The lower housing of a wheeled arm trainer, 300 a year, keeps hands, lint and disinfectant away from its drives. Datum: body centre on the table, y forward. An upper shell meets it at 81 up, on a rounded triangle spanning x ±154 and y -138 to 187, with corners R80 at the rear and R25 ahead. The chassis underside is at 11, with M3 screws at (±78, -121), (±118, 10), (±68, 165), (0, -110), (-78, 115) and (84, 100). Wheels 70 x 25 stand at (0, 155) and (±111, -89), their axles radial at 90°, 330° and 210°. A camera at (0, 62) needs a 22 mm view down. M16 buttons go on the right flank, 45 up, and the rear right corner, 60 up; an M12 socket goes on the left flank, 45 up. A panel 100 wide fills the rear wall from 12 up.

Screw bosses, wheel collars and a fitted edge all belong inside one thin pan. Forming from sheet cannot give these, so I accept a mould at 300 a year. PC-ABS is tough against knocks; disinfectants must still be tried on it.

The wall is 2.5 with 3.5° of draft, and the floor hangs 4 mm above the table. Bosses rise from the floor to the chassis, and the screw heads sink into them from below. Each wheel opening is 29.5 x 56.5, at least 2 mm clear of the wheel, with a collar that ends 0.5 below the level of the chassis's underside. It holds back only lint that lies on the pan's floor: the chassis is cut away round each wheel, so lint that the wheel lifts through the gap can still reach the belt. The housing does not keep lint from the drives, nor disinfectant that a wheel picks up from a wet table. To do so, each wheel needs a cover of its own, closed but for the axle, with a wall between wheel and belt. Only 0.3 mm is free there between wheel and pulley, so the drive must first be laid out afresh with room for that wall. Until then the model has no such covers, and the drives must be cleaned at service.

The upper edge has a rebate for the other shell's lip. A notch takes the panel, and the port for the camera is 24 across. The corner button gets a flat seat inside and out. The inner seat runs down to the floor and is left standing when the pan is hollowed, so it ends at the outer form. Added as a plain block, its two lower corners would break through the rounded bottom edge and stand up to 0.8 mm proud of it (1.1 measured level). Button and socket holes are drilled afterwards in a jig, which saves slides in the tool.

The model, in FreeCAD:

```python
"""Skirt. Origin and axes are the brief's, but in the names "front" is the side at -y, the brief's rear, and "back" the side at +y."""

import math
import FreeCAD as App
import Part
from FreeCAD import Vector

BODY_FRONT, BODY_BACK, BODY_HALF = -138, 187, 154
FRONT_R, BACK_R, FLANK_ANGLE = 80, 25, 18
SKIRT_Z = 4
PARTING_Z = 81
SHELL_T, SHELL_DRAFT, SHELL_ROUND = 2.5, 3.5, 3.5
PANEL_W, PANEL_Z = 100, 12
STOP_ALONG, STOP_Z = 23, 45  # on the right flank
POWER_ANGLE = -26
POWER_Z = 60
POWER_BEZEL = 20
DRIVE_Y = -25
DRIVES = [(90, 180, 1), (210, 128, -1), (330, 128, 1)]  # direction, distance of the wheel, side of the motor: the wheels stand as far out in the body's corners as they fit
WHEEL_X = 110
CHASSIS_Z = 11
WELL = (29, 56)
FRONT_POSTS = [(s * x, y) for s in (-1, 1) for x, y in ((78, -121), (118, 10))]
RIDGE_POSTS = [(-68, 165), (68, 165)]
SKIRT_BOLTS = [(0, -110), (-78, 115), (84, 100)]
LIP_H = 2
LIP_IN = 1.45
CAMERA_Y = 62


def sin(angle):
    return math.sin(math.radians(angle))


def cos(angle):
    return math.cos(math.radians(angle))


def tan(angle):
    return math.tan(math.radians(angle))


def pos(x, y, z=0):
    return App.Placement(Vector(x, y, z), App.Rotation())


def rot(axis, angle):
    return App.Placement(Vector(0, 0, 0), App.Rotation(axis, angle))


X_AXIS, Y_AXIS, Z_AXIS = Vector(1, 0, 0), Vector(0, 1, 0), Vector(0, 0, 1)


def rounded_outline(corners, z):
    """A wire at height z round the right half's corners (centre x, y, radius, start angle, end angle) and their mirror images."""
    corners = corners + [(-x, y, r, 180 - b, 180 - a) for x, y, r, a, b in corners[::-1]]
    ends = [[Vector(x + r * cos(t), y + r * sin(t), z) for t in (a, b)] for x, y, r, a, b in corners]
    edges = []
    for i, (x, y, r, a, b) in enumerate(corners):
        edges.append(Part.makeCircle(r, Vector(x, y, z), Z_AXIS, a, b))
        edges.append(Part.makeLine(ends[i][1], ends[(i + 1) % len(ends)][0]))
    return Part.Wire(edges)


def tapered(corners, z, height, taper):
    """A solid from a rounded outline at height z, narrowing towards z + height."""
    inset = abs(height) * tan(taper)
    end = [(x, y, r - inset, a, b) for x, y, r, a, b in corners]
    return Part.makeLoft([rounded_outline(corners, z), rounded_outline(end, z + height)], True, True)


def both_sides(points):
    """The right half of an outline, with its mirror image."""
    return points + [(-p[0], *p[1:]) for p in points[::-1]]


def slab(points, z, height, place):
    """A straight-sided block on a placement, from z up by height."""
    outline = [Vector(x, y, z) for x, y in points]
    block = Part.Face(Part.makePolygon(outline + outline[:1])).extrude(Vector(0, 0, height))
    return block.transformed(place.toMatrix())


FLANK = (BODY_HALF - FRONT_R) * cos(FLANK_ANGLE) + (BODY_FRONT + FRONT_R) * sin(FLANK_ANGLE) + FRONT_R  # from the middle to a flank


def body_plan(inset=0.0):
    """The unit's rounded triangle, as at the parting line."""
    back_y = BODY_BACK - BACK_R
    back_x = (FLANK - BACK_R - back_y * sin(FLANK_ANGLE)) / cos(FLANK_ANGLE)
    return [
        (BODY_HALF - FRONT_R, BODY_FRONT + FRONT_R, FRONT_R - inset, -90, FLANK_ANGLE),
        (back_x, back_y, BACK_R - inset, FLANK_ANGLE, 90),
    ]


def lean(z):
    """How far the skirt's wall stands in from the parting line at height z."""
    return (PARTING_Z - z) * tan(SHELL_DRAFT)


def skirt_form(wall=0.0):
    form = tapered(body_plan(wall), PARTING_Z, -(PARTING_Z - SKIRT_Z - wall), SHELL_DRAFT)
    bottom = [e for e in form.Edges if e.CenterOfMass.z < SKIRT_Z + wall + 0.1]
    return form.makeFillet(SHELL_ROUND - wall, bottom)


def on_wall(angle, reach, along, z):
    """A place on the skirt's wall, with z pointing out of it."""
    return rot(Z_AXIS, angle) * pos(reach - lean(z), along, z) * rot(Y_AXIS, 90 + SHELL_DRAFT)


CLEARANCE = {3: 3.4, 4: 4.5, 5: 5.5, 6: 6.6, 8: 9}
BUTTON_PAD, BUTTON_HOLE, SOCKET_HOLE = 3.7, 16.25, 12.2
STOP_PLACE = on_wall(FLANK_ANGLE, FLANK, STOP_ALONG, STOP_Z)
SOCKET_PLACE = on_wall(180 - FLANK_ANGLE, FLANK, -STOP_ALONG, STOP_Z)  # charge socket
CORNER = pos(BODY_HALF - FRONT_R, BODY_FRONT + FRONT_R)
POWER_PLACE = CORNER * on_wall(POWER_ANGLE, FRONT_R, 0, POWER_Z)
DRIVE_FRAMES = [pos(0, DRIVE_Y) * rot(Z_AXIS, angle) * pos(distance - WHEEL_X, 0) for angle, distance, _ in DRIVES]
SKIRT_HOLES, WELLS = FRONT_POSTS + RIDGE_POSTS + SKIRT_BOLTS, [place * pos(WHEEL_X, 0) for place in DRIVE_FRAMES]


def well_blocks(margin, r, z, height):
    """Rounded blocks at the wheels, larger than the wells by margin."""
    x, y = (WELL[0] + margin) / 2 - r, (WELL[1] + margin) / 2 - r
    block = tapered([(x, -y, r, -90, 0), (x, y, r, 0, 90)], z, height, 1.5)
    return [block.transformed(place.toMatrix()) for place in WELLS]


def skirt_openings():
    """What opens downward: screw sinks, wheel wells and the camera's port."""
    openings = [Part.makeCone(4.7, 4.5, CHASSIS_Z - SKIRT_Z - SHELL_T, Vector(x, y, SKIRT_Z)) for x, y in SKIRT_HOLES]
    openings += well_blocks(0.5, 3.2, SKIRT_Z, CHASSIS_Z - SKIRT_Z - 0.5)
    openings.append(Part.makeCone(12, 11.9, SHELL_T, Vector(0, CAMERA_Y, SKIRT_Z)))
    return openings


drilled = True

seats = POWER_PLACE * rot(Z_AXIS, -90)  # flats for the button and its nut

# leaves the nut's seat standing, so that its corners stay within the rounded bottom edge
hollow = skirt_form(SHELL_T).cut(slab(both_sides([(14, -14), (15.5, POWER_Z - 4.5)]), -BUTTON_PAD, 2, seats))

skirt = skirt_form().cut(hollow)
skirt = skirt.cut(tapered(body_plan(LIP_IN - 0.25), PARTING_Z, -(LIP_H + 0.2), SHELL_DRAFT))  # rebate for the shell's lip
bezel_seat = both_sides([(POWER_BEZEL / 2 + 1.2, POWER_Z - PARTING_Z + 0.2), (POWER_BEZEL / 2 + 0.5, POWER_BEZEL / 2 + 0.5)])
skirt = skirt.fuse(slab(bezel_seat, -1.2, 1.2, seats)).removeSplitter()

posts = [Part.makeCone(7.3, 6.9, CHASSIS_Z - SKIRT_Z - 1, Vector(x, y, SKIRT_Z + 1)) for x, y in SKIRT_HOLES]
collars = well_blocks(4.4, 5.2, SKIRT_Z + 1, CHASSIS_Z - SKIRT_Z - 1.5)  # lint collars round the wheels
skirt = skirt.fuse(posts + collars).removeSplitter()

skirt = skirt.cut([Part.makeCylinder(CLEARANCE[3] / 2, 5, Vector(x, y, CHASSIS_Z - 5)) for x, y in SKIRT_HOLES])
skirt = skirt.cut(skirt_openings())
notch = both_sides([(PANEL_W / 2 - 1, PANEL_Z), (PANEL_W / 2, PARTING_Z + 1)])
skirt = skirt.cut(slab(notch, -12, 12, pos(0, BODY_FRONT - 2) * rot(X_AXIS, 90)))
if drilled:
    for place, d in ((STOP_PLACE, BUTTON_HOLE), (POWER_PLACE, BUTTON_HOLE), (SOCKET_PLACE, SOCKET_HOLE)):
        hole = Part.makeCylinder(d / 2, 8, Vector(0, 0, 2 - 8))
        skirt = skirt.cut(hole.transformed(place.toMatrix()))

result = skirt.removeSplitter()
Part.show(result)
```
